- Finger guard in the top outlet of a pool robot, over a fast impeller. It should also straighten the swirling jet, which pushes the robot against floor and wall.
- Datum: the duct's top edge, on the impeller's axis.
- The duct's bore is 68 mm across. Two lugs in it, level with the edge, have 2.4 mm bores at 28 mm to each side.
- The hood's opening round it is 67 mm across at the edge and widens upward. The guard must come out through it when the impeller is cleared.
- The impeller's highest point is 8.7 mm below the edge.
- A 6 mm rod must not pass.
- The swirl puts up to 0.3 N m on it.
- Sun and chlorinated water. 20,000 a year.

A 6 mm rod sets the pattern: five rings, 1.5 mm thick, leave slots of 5 mm at their narrowest. In the centre a cross divides the smallest ring.

Twelve radial vanes join the outer rings. They stand about 10 mm high, so they act as guide blades that take swirl out of the jet and also stiffen the rings. The cost is flow area: ribs and bosses cover over a third of the bore.

At 66 mm across, the grille lifts out through the hood's opening with 0.5 mm of room all round. Two bosses at 28 mm radius take small screws, with their heads sunk inside them. The swirl's 0.3 N m puts only about 5 N on each.

I mould it in ASA, because ABS turns brittle in the sun and this guard lies open to it. All ribs taper slightly upward from a flat underside, so one half of the mould is a plain face and no slides are needed.

The part in build123d (millimetres):

```python
"""Grille. Its vanes take the swirl out of the jet, and its gaps of 5 keep a child's finger out. Unscrewed, it lifts out through the outlet.
Heights count from the floor under the robot; the duct's top edge is at DUCT_TOP, 217.8."""

import math
from build123d import *

WALL = 2.5
DRAFT = 1.0
LOW_DRAFT = 0.6  # cores, ribs and posts
OUTLET_Z = 218
DUCT_TOP = OUTLET_Z - 0.2
GRILLE_TOP, GRILLE_R, GRILLE_VANES, GRILLE_RINGS, GRILLE_RIB = 228, 33, 12, (6.2, 12.7, 19.2, 25.7), 1.5
GRILLE_SCREW_R = 28
X, Y, Z = Vector(1, 0, 0), Vector(0, 1, 0), Vector(0, 0, 1)


def slope(length, draft=LOW_DRAFT):
    return length * math.tan(math.radians(draft))


def peg(at, way, d, length, draft=LOW_DRAFT):
    """A boss or hole that starts at d across and narrows along way."""
    plane = Plane(origin=at, z_dir=way)
    return Solid.make_cone(d / 2, d / 2 - slope(length, draft), length, plane) if draft else Solid.make_cylinder(d / 2, length, plane)


def pad(at, way, along, length, width, height, radius=0.0, draft=LOW_DRAFT):
    """A rib, pad or pocket of length x width that narrows along way."""
    plane, wires = Plane(origin=at, x_dir=along, z_dir=way), []
    for rise in (0, height):
        less = slope(rise, draft)
        wire = Wire.make_rect(length - 2 * less, width - 2 * less)
        wires.append((plane.offset(rise)).location * (wire.fillet_2d(radius - less, wire.vertices()) if radius else wire))
    return Solid.make_loft(wires, ruled=True)


def around(solid, count, first=0.0):
    return [Rot(0, 0, first + k * 360 / count) * solid for k in range(count)]


def spokes(count, inner, outer, z, height, thick=1.6, first=0.0):
    """Radial ribs that stand on z; they hang from it if height is negative."""
    return around(pad(((inner + outer) / 2, 0, z), Z * math.copysign(1, height), X, outer - inner, thick, abs(height)), count, first)


half, less = GRILLE_RIB / 2, slope(GRILLE_TOP - DUCT_TOP, DRAFT)
with BuildPart() as grille:
    with BuildSketch(Plane.XZ):
        for r in (*GRILLE_RINGS, GRILLE_R - half):
            Polygon((r - half, DUCT_TOP), (r + half, DUCT_TOP), (r + half - less, GRILLE_TOP - 0.5), (r - half + less, GRILLE_TOP - 0.5), align=None)
    revolve(axis=Axis.Z)
    add([*spokes(GRILLE_VANES, GRILLE_RINGS[1], GRILLE_R - half, DUCT_TOP, GRILLE_TOP - DUCT_TOP, GRILLE_RIB),
         *(pad((0, 0, DUCT_TOP), Z, along, 2 * GRILLE_RINGS[1], GRILLE_RIB, GRILLE_TOP - DUCT_TOP - 1) for along in (X + Y, X - Y)),
         *around(peg((GRILLE_SCREW_R, 0, DUCT_TOP), Z, 9.4, GRILLE_TOP - DUCT_TOP - 1.5, DRAFT), 2)])
    add([*around(peg((GRILLE_SCREW_R, 0, DUCT_TOP + WALL), Z, 6.2, 12, -DRAFT), 2), *around(peg((GRILLE_SCREW_R, 0, DUCT_TOP), Z, 3.4, 4, -DRAFT), 2)],
        mode=Mode.SUBTRACT)

result = grille.part
```
